A lifting column hangs through the chassis plate of a therapy robot, and this piece holds it there and keeps it upright. The column is 146 x 124 mm with 15 mm chamfered corners; from its axis, the chassis has a 194 x 174 mm opening and M8 threads at 220 x 116, and two 24 mm posts, at opposite corners of a 160 x 140 rectangle, hang from this piece's underside and carry the column's foot 100 mm below. The load is 350 N downward with a tilting moment of up to 120 N m, indoors, and 60 are needed a year.

The tilting moment becomes a side thrust between the column's foot and this piece: 120 N m over about 107 mm is 1.1 kN. A close opening round the column takes it, with 0.3 mm of play a side so that the column still slides in.

The plate is 260 x 212 mm, which covers the chassis opening and lands 33 and 19 mm beyond it. It is milled from 14 mm aluminium. That depth sinks the M8 heads flush, 8 mm down, and leaves 6 mm under them.

The column's chamfered corners make room for the posts: about 13 mm of metal stays between a post screw's counterbore and the opening. All four corners of the post pattern are drilled. The outer corners have a 45 mm radius and the top edge a 3 mm chamfer, so nothing catches a cloth or a cable.

CAD program (CadQuery, mm):

```python
"""Column flange."""

import cadquery as cq

CLEARANCE = {2.5: 2.9, 3: 3.4, 4: 4.5, 5: 5.5, 6: 6.6, 8: 9, 10: 11}
COUNTERBORE = {3: 6.5, 4: 8, 5: 9.5, 6: 11, 8: 15}
COLUMN = (146, 129, 112)
COLUMN_NARROWER = 22
COLUMN_CORNER = 15
FLANGE, FLANGE_T, FLANGE_BOLTS, FLANGE_SEAT = (260, 212), 14, (220, 116), 8
POSTS = (160, 140)


def corners(length, width, centre=(0, 0)):
    return [(centre[0] + i * length / 2, centre[1] + j * width / 2) for i in (-1, 1) for j in (-1, 1)]


def profile(side, chamfer=COLUMN_CORNER):
    x, y = side / 2, (side - COLUMN_NARROWER) / 2
    return cq.Workplane("XY").polyline([
        (x, y - chamfer), (x - chamfer, y),
        (-x + chamfer, y), (-x, y - chamfer),
        (-x, -y + chamfer), (-x + chamfer, -y),
        (x - chamfer, -y), (x, -y + chamfer),
    ]).close()


flange = (
    cq.Workplane("XY")
    .box(*FLANGE, FLANGE_T, centered=(True, True, False))
    .edges("|Z").fillet(45)
    .faces(">Z").edges().chamfer(3)
)

# steadies the column
flange = flange.cut(profile(COLUMN[0] - 4, COLUMN_CORNER - 1.2).offset2D(2.3, "arc").extrude(FLANGE_T))

flange = (
    flange.faces(">Z").workplane(origin=(0, 0, FLANGE_T))
    .pushPoints(corners(*FLANGE_BOLTS) + corners(*POSTS))
    .cboreHole(CLEARANCE[8], COUNTERBORE[8], FLANGE_SEAT)
)

result = flange
```
